- An upright in the hollow side wall of a cabinet. It stiffens the outer wall and holds the inner one, which belongs to an air box lowered in later.
- Datum: the inner wall's outer face, the top of the bearer on which the rib stands, and the vertical line of its screws.
- The outer wall's inner face is 47.6 mm away. The roof's rim comes down to 982.5 mm.
- Two M4 screws come through the inner wall at 651.5 and 961.5 mm. Nobody can reach behind them.
- Beside the line, a pulley bracket is 23.8 mm away on one side and a cable bushing 37 mm on the other.
- One rib of the four also takes an M4 earth stud, near its top and facing along the wall.
- Load: at 10° tilt, even all 220 kg would push with 2158 x sin 10° = 375 N, or 47 N on each of eight screws.
- 1600 yearly.

Two sheets 47.6 mm apart have to be tied together, one by welding and the other by screws from the far side. A channel gives each its own flange. Its web is as wide as the gap, so tightening the screws does not pull the inner wall out of line.

It is folded from 1.21 mm DC01, which the shop can weld to the outer wall and coat with the case. The length of 981.5 mm leaves 1 mm under the roof's rim.

The flanges are 24 mm wide. One has two 5.4 mm holes for clinched M4 nuts, since no hand reaches into the wall. The holes are 14 mm from the web's back and 10 mm from the free edge, so a nut body of 7.9 mm stays clear of the bend. The rib reaches at most 14 mm from the screw line, and the bracket is 23.8 mm away.

A 4 mm hole in the web takes the earth stud. All four ribs have it, so there is one part to stock.

The model, in FreeCAD:

```python
"""Wall rib. Stands on a bearer between side wall and liner; x points outward from the liner."""

import FreeCAD as App
import Part
from FreeCAD import Vector

W = 1440
H = 1885
T, T_TOP, T_CLIP, T_PLATE = 1.21, 1.52, 1.9, 4.76  # stock sheet: 18, 16 and 14 gauge, 3/16 inch
BEND_R = {T: 1.5, T_TOP: 1.6, T_CLIP: 2, T_PLATE: 5}  # inside radii
CLINCH_HOLE = {3: 4.2, 4: 5.4, 6: 8.7}
CHAMBER_X = 670
WORK_Z = 890
IN_X = W / 2 - T
BEARER_Z = WORK_Z - T_TOP
ROOF_LIP = 14
FLANGE = 24
RIB_YS, RIB_L, RIB_NUT = (-145, 145), H - ROOF_LIP - 1 - BEARER_Z, 14  # uprights in the side walls
LINER_SCREWS = [(y, z) for y in RIB_YS for z in (1540, 1850)]
RIB_STUD_Z = 1830


def rounded_block(length, width, height, z, radius):
    """A block standing on z, with its two bottom edges along y rounded."""
    block = Part.makeBox(length, width, height, Vector(-length / 2, -width / 2, z))
    edges = [e for e in block.Edges
             if abs(e.CenterOfMass.z - z) < 1e-4 and abs(e.CenterOfMass.y) < 1e-4]
    return block.makeFillet(radius, edges)


def pan(length, width, height, t=T):
    """A plate on z = 0 with its x edges bent up."""
    outside = rounded_block(length, width, height, 0, BEND_R[t] + t)
    inside = rounded_block(length - 2 * t, width, height - t, t, BEND_R[t])
    return outside.cut(inside)


def bores(points, d, normal, depth=2 * T_PLATE):
    """Round holes to subtract, as deep to either side of a plane."""
    return [Part.makeCylinder(d / 2, 2 * depth, p - normal * depth, normal) for p in points]


depth = IN_X - CHAMBER_X - T
rib = pan(depth, RIB_L, FLANGE)
rib.Placement = App.Placement(Vector(depth / 2, -RIB_NUT, RIB_L / 2), App.Rotation(Vector(1, 0, 0), -90))
rib = rib.cut(bores([Vector(0, 0, z - BEARER_Z) for _, z in LINER_SCREWS[:2]], CLINCH_HOLE[4], Vector(1, 0, 0)))
rib = rib.cut(bores([Vector(depth / 2, -RIB_NUT, RIB_STUD_Z - BEARER_Z)], 4, Vector(0, -1, 0)))

result = rib.removeSplitter()
Part.show(result)
```
